A mulching deck hangs from four lift arms, two on each side. One of these parts on each side stands on the deck's skin and takes two arm pins.

Datum: centre of the front pin; x to the rear, z up, in mm.
- Rear pin at (319, −15).
- Each pin has a 16 mm end with a lock nut, 24 across flats, and a 20 mm shoulder that is drawn against the part. The arm's middle lies 8.5 outboard of that face.
- The skin's outside runs through (−126, −97), (219, −18), (349, −147) and (381, −162), rounded by 125 at the second point. It is 3 mm steel.
- Load at any pin: 3.5 kN in any direction in the part's plane, when the deck strikes an obstacle at full pull.
- Twenty a year; wet grass and stones.

Both pins of a side go into one plate, so their 319 mm spacing comes from the laser and not from a welding jig. I use 8 mm S355.

The lower edge follows the skin, for one long weld. Two lugs rise to 30 mm above their pins, and a low web, about 18 mm high at its lowest, joins them and stiffens the thin skin. Between the lugs the plate is cut away, since nothing loads it there.

The rear pin stands 102 mm above the skin. A push of 3.5 kN along the machine gives at most 3,500 × 102 / (8 × 87² / 6) = 35 MPa in the lug, which is 87 mm wide where it leaves the web. The thickness is settled by the arm's offset: 3.5 kN acts 12.5 mm from the plate's middle and bends it sideways with about 83 MPa beside the front hole. The holes are 16.2 mm, close on the pins' ends, so that these bear in the plate.

The part in CadQuery (millimetres):

```python
"""Deck rib. x points to the rear and z up, as in the brief, but the origin is the whole machine's: the front pin's centre lies at x = -869, z = 455. The plate's middle is y = 0."""

import math
import cadquery as cq

PLATE = 8
ROCKSHAFTS = ((-1230, 563), (-911, 548))
LIFT_ARM = (361, -108)
DECK_PINS = [(x + LIFT_ARM[0], z + LIFT_ARM[1]) for x, z in ROCKSHAFTS]
SHELL = [(-995, 300), (-995, 358, 7), (-650, 437, 125), (-520, 308, 4), (-488, 293, 7), (-464, 256)]
RIB = [(-912, 350), (-893, 485, 24), (-843, 485, 24), (-818, 420, 25), (-700, 462, 140), (-605, 418, 30), (-575, 470, 22), (-520, 470, 22), (-512, 280)]


def outline(corners):
    """Closed outline through the corners (u, v) or (u, v, radius); the first corner is sharp."""
    points = [cq.Vector(c[0], c[1]) for c in corners]
    wire = cq.Workplane("XZ").moveTo(*corners[0])
    for k in range(1, len(corners)):
        corner, p = corners[k], points[k]
        if len(corner) == 2:
            wire = wire.lineTo(*corner)
            continue
        a, b = (points[k - 1] - p).normalized(), (points[(k + 1) % len(points)] - p).normalized()
        half, r = a.getAngle(b) / 2, corner[2]
        start = p + a * (r / math.tan(half))
        middle = p + (a + b).normalized() * (r / math.sin(half) - r)
        end = p + b * (r / math.tan(half))
        wire = wire.lineTo(start.x, start.y).threePointArc((middle.x, middle.y), (end.x, end.y))
    return wire.close()


shell = outline([*SHELL, (SHELL[0][0], SHELL[-1][1])]).extrude(PLATE, both=True)
pins = cq.Workplane("XZ").pushPoints(DECK_PINS).circle(16.2 / 2).extrude(PLATE, both=True)
rib = outline(RIB).extrude(PLATE / 2, both=True).cut(shell).cut(pins)

result = rib
```
